When a robot's spring kicker misses the ball, something has to stop its lever. This bar does it, by holding two rubber buffers in front of the lever's arms. The datum is the front face of the frame's two posts. The bar is screwed there with M5 screws at 103 mm to each side of the middle, in pairs 12 mm apart in height. The buffers are 15 mm across and 20 mm long with 6 mm M4 studs. They stand 10 mm to each side of the middle, level with the middle of the screw pairs, and their tips must end 1 mm ahead of the datum. A missed kick loads them with 2.9 kN forward in all. The ball leaves 45 mm of room ahead of the datum. Five bars a year are wanted.

With 20 mm buffers and tips 1 mm ahead of the posts, the seat for the buffers has to lie 21 mm ahead. The ends must lie flat on the posts, so the bar bows forward between them.

It is 12 mm thick and 25 mm high. Taking the ends as free supports, each buffer's 1450 N acts 93 mm from the screws and gives 135 N m. Less the 4 mm threaded hole, the section modulus is 21 × 12² / 6 = 504 mm³, and the stress 268 MPa. That is just under the yield of 6061, so the bar is 7075-T6, at roughly half its yield.

The front stands 33 mm ahead of the posts, inside the 45 mm. Large radii, 80 and 90 mm on either side of the flat middle, blend the bow without sharp inner corners. Bending 7075 this far risks cracks, so the shape is milled from flat bar.

The model, in CadQuery:

```python
"""Bowed bar."""

import cadquery as cq

CLEAR = {3: 3.4, 4: 4.5, 5: 5.5, 6: 6.6}
FRAME_X = 108
CHEEK_T = 10
CHEEK_X = FRAME_X - CHEEK_T / 2
ARM_GAP = 12
ARM_T = 8
BUMPER_Z, BUMPER_H, BUMPER_T, BUMPER_X, BUMPER_BOW, BUMPER_PAIR = 200, 25, 12, 115, 21, 6
BUMPER_MID = BUMPER_Z + BUMPER_H / 2
BUMPER_ZS = (BUMPER_MID - BUMPER_PAIR, BUMPER_MID + BUMPER_PAIR)
ARM_X = (ARM_GAP + ARM_T) / 2


def both_sides(half):
    return half + [(-x, y, r) for x, y, r in reversed(half)]


# (x, y, corner radius)
front = [(52, -BUMPER_BOW - BUMPER_T, 90), (94, -BUMPER_T, 12), (BUMPER_X, -BUMPER_T, 3), (BUMPER_X, 0, 1), (88, 0, 12), (48, -BUMPER_BOW, 80)]
points = both_sides(front)

bar = cq.Workplane("XY").polyline([p[:2] for p in points]).close().extrude(BUMPER_H)
for x, y, radius in points:
    bar = bar.edges(cq.selectors.NearestToPointSelector((x, y, BUMPER_H / 2))).fillet(radius)

bar = (
    bar.copyWorkplane(cq.Workplane("XZ", origin=(0, -BUMPER_T, 0)))
    .pushPoints([(s * CHEEK_X, z - BUMPER_Z) for s in (1, -1) for z in BUMPER_ZS])
    .hole(CLEAR[5], BUMPER_T)
)
bar = (
    bar.copyWorkplane(cq.Workplane("XZ", origin=(0, -BUMPER_BOW - BUMPER_T, 0)))
    .pushPoints([(s * ARM_X, BUMPER_H / 2) for s in (1, -1)])
    .hole(4, BUMPER_T)  # M4, for the buffers
)

result = bar
```
